The robot's vertical axis is an open channel 88 wide, with a crowned cover 72 wide in front. Each end needs closing. The piece there also carries the cover and the end bumpers, and at the lower end it anchors the belt's tension screw. One design should serve both ends: 600 a year.

Datum: the channel's end face, its centre line, and the plane of the rail seats; "up" is towards the cover.

- Channel: back at −13; M4 threads at ±37.5, 7 below the seats.
- Cover: underside at 27, crown at 31; M3 screws at ±14, 3 inside the end.
- Bumpers: 8 long, M4 studs 6 long, at ±24 and 19.5 up. The carriage stops 14 inside the lower end. At the upper end it stops 59 inside, and there hexagon posts 45 long, with the same M4 studs, stand between the cap and the bumpers.
- Tension screw: M4, on the centre line, 7.5 up, pulling up to 470 N.
- The carriage's cheeks run past the lower end, outside ±37.5 and above 18.

A 7 kg head arriving at 350 mm/s pushes the bumpers with about 600 N.

At the lower end the bumper's length and the carriage's stop leave 6 mm, and that sets the main feature: two lugs reaching 6 into the channel. Their ends are tapped for the bumpers and their front faces for the cover's screws, so no separate brackets are needed.

The cap itself is an 8 mm plate milled from 6061 with the lugs in one piece. Its front follows the cover's crown. Both front corners are cut away outside ±36 and above 17, which gives the moving cheeks 1.5 and 1 of clearance.

Screw heads sink 4 into the plate and bear on the 4 left. The tension screw's hole is simply unused at the top end.

The bumpers push the cap off the channel, 26.5 from its two screws. 600 N × 26.5 gives 20 MPa in the plate at the screw line. Prying about the rear edge, 6 from the screws, loads each M4 with about 1.6 kN, so they must be tightened properly.

The model, in build123d:

```python
"""Z cap. x = 0 lies on the end of the Z body; the lugs reach inside and carry the cover and the bumpers."""

from types import SimpleNamespace
from build123d import *

def pm(*sizes):
    """Each size to both sides of the middle."""
    return [side * size for size in sizes for side in (-1, 1)]


def grid(first, second):
    return [(a, b) for a in first for b in second]


PITCH = {2.5: 0.45, 3: 0.5, 4: 0.7, 5: 0.8, 6: 1, 8: 1.25}
CLEAR = {2.5: 2.9, 3: 3.4, 4: 4.5, 5: 5.5, 6: 6.6, 8: 9}
SINK = {3: 6, 4: 7.5, 5: 9}  # counterbores
WEB_LOW = -5
BLOCK_TOP = 13
LONG_MOTOR = 76
MOUNT_T = 8
MOTOR_FACE = WEB_LOW - MOUNT_T
BELT_W = 15
TENSION_WALL = 4
BUMPER_STUD = 6
BUMPER_V = pm(24)
Z = SimpleNamespace(now=18, low=-75, high=31, home=1, pulley=91, idler=-104, clamp=2.5, blocks=21, rail=(-122, 78), carriage=78, top=26,
                    motor=LONG_MOTOR, leads=0)
LIP_TOP = 17
COVER_W = 72
COVER_T = 4
COVER_LOW = 27
COVER_FLAT = 54
COVER_CROWN = 2
COVER_SCREW_V = pm(14)
CHEEK_TOP = 34
Z_BODY_W = 88
RIB_SCREW_V = pm(37.5)
CAP_T, CAP_SCREW_W, LUG_L, LUG_V, LUG_LOW = 8, -7, 6, (9, 30), 13.5
DOWN = (Align.CENTER, Align.CENTER, Align.MAX)
WAY = {"+X": (1, 0, 0), "-X": (-1, 0, 0), "+Y": (0, 1, 0), "-Y": (0, -1, 0), "+Z": (0, 0, 1), "-Z": (0, 0, -1)}


def on(face, level, pattern=((0, 0),)):
    """Places on the face that looks that way, each with its z out of the face."""
    point = {"X": lambda a, b: (level, a, b), "Y": lambda a, b: (a, level, b), "Z": lambda a, b: (a, b, level)}[face[1]]
    return [Plane(point(a, b), (0, 1, 0) if face[1] == "X" else (1, 0, 0), WAY[face]).location for a, b in pattern]


def outline(corners):
    """A face inside corners (x, y), or (x, y, radius) where they are rounded."""
    with BuildSketch() as face:
        turn = sum(a[0] * b[1] - a[1] * b[0] for a, b in zip(corners, corners[1:] + corners[:1]))
        Polygon(*[corner[:2] for corner in (corners if turn > 0 else corners[::-1])], align=None)
        for x, y, radius in (corner for corner in corners if len(corner) == 3):
            fillet(face.vertices().sort_by_distance((x, y, 0))[0], radius)
    return face.sketch


def mirrored(half):
    """The corners of a whole outline from those of its right half."""
    return half + [(-x, *rest) for x, *rest in reversed(half) if x]


def slab(xs, ys, zs, mode=Mode.ADD):
    with Locations((sum(xs) / 2, sum(ys) / 2, sum(zs) / 2)):
        Box(*[abs(b - a) for a, b in (xs, ys, zs)], mode=mode)


def drilled(places, d, depth):
    with Locations(*places):
        Cylinder(d / 2, depth, align=DOWN, mode=Mode.SUBTRACT)


def tapped(places, m, depth):
    """A blind thread, with its core hole three pitches deeper."""
    drilled(places, m - PITCH[m], depth + 3 * PITCH[m])
    drilled(places, m, depth)


def counterbored(places, m, sink, depth):
    drilled(places, CLEAR[m], depth)
    drilled(places, SINK[m], sink)


def bumper_places(axis):
    return grid(BUMPER_V, [(BLOCK_TOP + axis.top) / 2])


def z_cap_outline():
    """Its front follows the cover's crown."""
    top, fall = COVER_LOW + COVER_T, COVER_CROWN * (Z_BODY_W - COVER_FLAT) / (COVER_W - COVER_FLAT)
    return outline(mirrored([(Z_BODY_W / 2, MOTOR_FACE, 1), (Z_BODY_W / 2, top - fall), (COVER_FLAT / 2, top, 20)]))


with BuildPart() as cap:
    extrude(Plane.YZ * z_cap_outline(), -CAP_T)
    for side in (-1, 1):
        slab((0, LUG_L), [side * v for v in LUG_V], (LUG_LOW, COVER_LOW))
        slab((-CAP_T, 0), (side * COVER_W / 2, side * Z_BODY_W), (LIP_TOP, CHEEK_TOP), Mode.SUBTRACT)  # the running slots go on through it
    counterbored(on("-X", -CAP_T, grid(RIB_SCREW_V, [CAP_SCREW_W]) + [(0, BELT_W / 2)]), 4, CAP_T - TENSION_WALL, CAP_T)
    tapped(on("+X", LUG_L, bumper_places(Z)), 4, BUMPER_STUD + 1.5)
    tapped(on("+Z", COVER_LOW, grid([LUG_L / 2], COVER_SCREW_V)), 3, 7.5)

result = cap.part
```
